The far side of a robot forearm is open near the wrist, where wires and hoses enter. It needs a cover that completes the arm's rounded shape.

Take x along the forearm with the wrist axis at 1,000 mm, y across it, and z out from its middle plane. The arm is 128 mm wide and 180 mm thick, with full, rounded edges, and ends in a half round of R64 about the wrist axis. From x = 690 mm to its end it is cut down to a flat face at z = 72 mm. Six M4 threads, 9 mm deep, are at x = 712, 837 and 962, y = ±50 mm. Foam on the face is squeezed to 0.8 mm, with washers at the screws.

Wires reach z = 81 mm. The cover must survive knocks from cartons, and keep dust out (IP54). We make 300 arms a year, and want it light.

The surface curves in two directions and has to meet a cast arm, which rules out bent sheet. ABS, injection-moulded, gives the shape with its screw bosses in one shot, is tough against knocks and takes paint.

The shell is 2.5 mm thick and starts at z = 72.8 mm, on the squeezed foam. Its roof reaches 90 mm, so the room inside goes to 87.5 mm and the wires pass with about 6 mm to spare.

The screws sit in wells, with 4 mm of plastic under each head. On their outer side, where the roof rounds down, the wells are only about 1.4 mm deep: a cap head, 4 mm high, would reach z = 80.8 mm, while the surface at its outer edge is at 78.9 mm, and so stand 1.9 mm out there, for a carton to catch. The screws are therefore M4 × 12 with button heads (ISO 7380), 2.2 mm high, which lie wholly inside it. They have 7.2 mm in the arm.

The end wall stands 0.8 mm off the arm's step. The mould's gate is there, and its small stub stays hidden in the gap. That wall leans for draft, and meets roof and sides in R1.5 inside, against cracks.

The part in build123d (millimetres):

```python
"""Wrist cover."""

import math
from bisect import bisect
from functools import cache
from itertools import accumulate
from build123d import *

CLEAR = {3: 3.4, 4: 4.5, 5: 5.5, 6: 6.6, 8: 9, 10: 11, 12: 13.5, 16: 17.5}
DRAFT = 1.5
GASKET_GAP = 0.8
INSIDE_R = 1.5
FORE_L = 1000
FORK_R = 64
FORE = ((160, -82, 82, -82, 82, 2, 0), (280, -76, 76, -76, 76, 2, 0), (390, -69, 69, -69, 69, 2, 0), (480, -66, 66, -67, 67, 2.1, 0), (565, -64, 64, -72, 72, 2.6, 0),
        (625, -64, 64, -88, 88, 4.5, 0), (680, -64, 64, -90, 90, 5, 0), (900, -64, 64, -90, 90, 5, 0), (FORE_L + FORK_R, -64, 64, -90, 90, 5, 0))
COVER_X = 690
CHEEK_Z = 72
COVER_SEAM = 0.8  # between a cover's end, which hides its gate, and the forearm's step
WRIST_COVER_SCREWS = tuple((x, y) for x in (712, 837, 962) for y in (-50, 50))
SIDE = Plane.XZ


def outline(points):
    """A sketch through the corners (x, y) or (x, y, radius)."""
    turn = sum(a[0] * b[1] - a[1] * b[0] for a, b in zip(points, [*points[1:], points[0]]))
    with BuildSketch() as sketch:
        Polygon(*[p[:2] for p in (points if turn > 0 else points[::-1])], align=None)
        for p in points:
            if len(p) > 2 and p[2] > 0:
                fillet(sketch.vertices().sort_by_distance((*p[:2], 0))[0], p[2])
    return sketch.sketch


def pad(sketch, z0, z1, plane=Plane.XY, mode=Mode.ADD, taper=0):
    extrude(plane.offset(z0) * sketch, abs(z1 - z0), dir=plane.z_dir * math.copysign(1, z1 - z0), taper=taper, mode=mode)


def prism(points, z0, z1, plane=Plane.XY, mode=Mode.ADD):
    pad(outline(points), z0, z1, plane, mode)


def turned(profile, plane=Plane.XY, mode=Mode.ADD):
    """Revolves the corners (r, z) about the plane's normal."""
    revolve(Plane(plane.origin, plane.x_dir, -plane.y_dir) * outline(profile), Axis(plane.origin, plane.z_dir), mode=mode)


def lean(height):
    return abs(height) * math.tan(math.radians(DRAFT))


def cross_section(x, y0, y1, z0, z1, n, mid, slope, side):
    """The outline across X at x: y0 to y1 wide at height mid, z0 to z1 high. n: 2 an ellipse, 3 full, 6 nearly square; (above, below) if they differ. Both halves lean in from mid by slope, the draft."""
    y, half, edges = (y0 + y1) / 2, (y1 - y0) / 2, []
    for high, power in zip((z1 - mid, z0 - mid), n if isinstance(n, tuple) else (n, n)):
        if abs(high) < 1e-6:
            edges.append(Edge.make_line((x, y1, mid), (x, y0, mid)))
            continue
        lean = min(slope * abs(high), 0.6 * half)
        turns = [k * math.pi / 400 for k in range(401)]
        rise = [abs(math.sin(t)) ** (2 / power) if 0 < k < 400 else 0 for k, t in enumerate(turns)]
        fine = [Vector(x, y + (half - lean * r) * math.copysign(abs(math.cos(t)) ** (2 / power), math.cos(t)), mid + high * r) for t, r in zip(turns, rise)]
        run = [0, *accumulate((b - a).length for a, b in zip(fine, fine[1:]))]
        spots = [(bisect(run, s := run[-1] * k / 12) - 1, s) for k in range(1, 12)]
        points = [fine[0], *(fine[i] + (fine[i + 1] - fine[i]) * ((s - run[i]) / (run[i + 1] - run[i])) for i, s in spots), fine[-1]]
        ways = [Vector(0, -lean, way * high).normalized() * (run[-1] / 12) for way in (1, -1)]
        edges.append(Edge.make_spline(points, ways, parameters=list(range(13)), scale=False))
    return Wire([edges[side < 0], Edge.make_line((x, y0, mid), (x, y1, mid))] if side else edges)


def rounded(s, depth, how):
    """Rows that close the end s over depth: a "dome", a barrel about "y" or "z" (which narrows at its tip, for draft), or "flat" with an edge of that radius."""
    x, y0, y1, z0, z1, n, mid = s
    y, out = (y0 + y1) / 2, []
    for f in (0.12, 0.2, 0.3, 0.4, 0.5, 0.6, 0.7, 0.8, 0.87, 0.93, 0.97, 0.99, 1):
        fy, fz = {"dome": (f, f), "y": (1, f), "z": (f, 1 - (1 - f) ** 4 * 1.3), "flat": (1, 1)}[how]
        edge = abs(depth) * (1 - f) * (how == "flat")
        out.append((x + depth * (1 - math.sqrt(1 - f * f)), y + (y0 - y) * fy + edge, y + (y1 - y) * fy - edge, mid + (z0 - mid) * fz + edge, mid + (z1 - mid) * fz - edge, n, mid))
    return out


def even(rows):
    """Rows at even steps, on curves that pass through the given ones and never overshoot them: a loft through uneven sections bulges."""
    flat = [(*r[:5], *(r[5] if isinstance(r[5], tuple) else (r[5], r[5])), r[6]) for r in rows]
    steps = [math.hypot(b[0] - a[0], max(abs(v - u) for u, v in zip(a[1:5], b[1:5]))) for a, b in zip(flat, flat[1:])]
    rates = [[(v - u) / h for u, v in zip(a, b)] for a, b, h in zip(flat, flat[1:], steps)]
    slopes = [rates[0], *([2 * p * q / (p + q) if p * q > 0 else 0 for p, q in zip(a, b)] for a, b in zip(rates, rates[1:])), rates[-1]]
    out, count = [], min(max(round(sum(steps) / 15), 20), 40)
    for i in range(count):
        s, k = i * sum(steps) / (count - 1), 0
        while k < len(steps) - 1 and s > steps[k]:
            s, k = s - steps[k], k + 1
        t, h = s / steps[k], steps[k]
        r = [(1 + 2 * t) * (1 - t) ** 2 * a + t * (1 - t) ** 2 * h * p + t * t * (3 - 2 * t) * b + t * t * (t - 1) * h * q for a, b, p, q in zip(flat[k], flat[k + 1], slopes[k], slopes[k + 1])]
        out.append((*r[:5], (r[5], r[6]), r[7]))
    return out


def laid(rows, wall, start, end, past):
    rows = [(*r[:5], r[5] if len(r) > 5 else 2.5, r[6] if len(r) > 6 else (r[3] + r[4]) / 2) for r in rows]
    if wall:
        slope = lambda k, i: (rows[min(k + 1, len(rows) - 1)][i] - rows[max(k - 1, 0)][i]) / (rows[min(k + 1, len(rows) - 1)][0] - rows[max(k - 1, 0)][0])
        rows = [(r[0], *(r[i] + wall * math.hypot(1, slope(k, i)) * (1 if i % 2 else -1) for i in range(1, 5)), *r[5:]) for k, r in enumerate(rows)]
    for way, how in ((1, start), (-1, end)):
        first, rest = (rows[0], rows[1:]) if way > 0 else (rows[-1], rows[-2::-1])
        first = (first[0] + way * (wall if how else -past * bool(wall)), *first[1:])
        rows = ((rounded(first, way * max(how[0] - wall, 1), how[1]) if how else [first]) + rest)[::way]
    return even(rows)


def body(rows, wall=0.0, start=None, end=None, side=0, past=1.0, draft=1.5, at=Plane.XY):
    """A smooth solid along X through rows (x, y0, y1, z0, z1, n, mid); n and mid may be left off; mid = z0 (a flat bottom) is for solid bodies with square or dome ends only.
    start, end: (depth, "dome", "y", "z" or "flat") closes that end inside the first or last x, round or with an edge radius, and the next row lies further in than depth; None cuts it square and leaves it open.
    With wall: the room inside, which runs past an open end. side: 1 or -1 gives only what lies above or below mid; a room then reaches 1 past it, so that a half shell is the one less the other. at: where X, Y and Z lie."""
    rows = [(*r[:6], r[6] - side * bool(wall)) for r in laid(rows, wall, start, end, past)]
    near = [(rows[max(k - 1, 0)], rows[min(k + 1, len(rows) - 1)]) for k in range(len(rows))]
    steep = [min(math.hypot(1, max(abs(b[1] - a[1]), abs(b[2] - a[2])) / (b[0] - a[0])), 4) for a, b in near]
    return Solid.make_loft([at * cross_section(*r, math.tan(math.radians(draft)) * s, side) for r, s in zip(rows, steep)])


def screw_bosses(shell, z, points):
    """Bosses under a moulded shell, with wells for the button heads of M4 screws, ISO 7380."""
    with BuildPart() as bosses:
        for p in points:
            turned([(0, z), (6, z), (6 + lean(40), z + 40), (0, z + 40)], Plane((*p, 0)))
        add(shell, mode=Mode.INTERSECT)
    add(bosses.part)
    for p in points:
        turned([(0, z), (CLEAR[4] / 2, z), (CLEAR[4] / 2, z + 4), (4, z + 4), (4 + lean(36), z + 40), (0, z + 40)], Plane((*p, 0)), Mode.SUBTRACT)


def coved(room, *ends):
    """A moulded shell's room, rounded where its end walls at these x meet roof and sides."""
    rim = room.faces().sort_by(Axis.Z)[0].edges()
    return room.solid().fillet(INSIDE_R, [e for e in room.edges() if e not in rim and any(abs(e.center().X - x) < 8 for x in ends)])


@cache
def fork_skin(wall=0):
    return body(FORE[5:] if wall else FORE, wall, end=(FORK_R, "z"))


z, x = CHEEK_Z + GASKET_GAP, COVER_X + COVER_SEAM

def cheek(less):
    with BuildPart() as solid:
        add(fork_skin(less))
        prism([(x + less, z), (FORE_L + 100, z), (FORE_L + 100, z + 30), (x + less + lean(30), z + 30)], -100, 100, SIDE, Mode.INTERSECT)
    return solid.part

with BuildPart() as part:
    add(cheek(0))
    add(coved(cheek(2.5), x), mode=Mode.SUBTRACT)
    screw_bosses(cheek(1), z, WRIST_COVER_SCREWS)

result = part.part
```
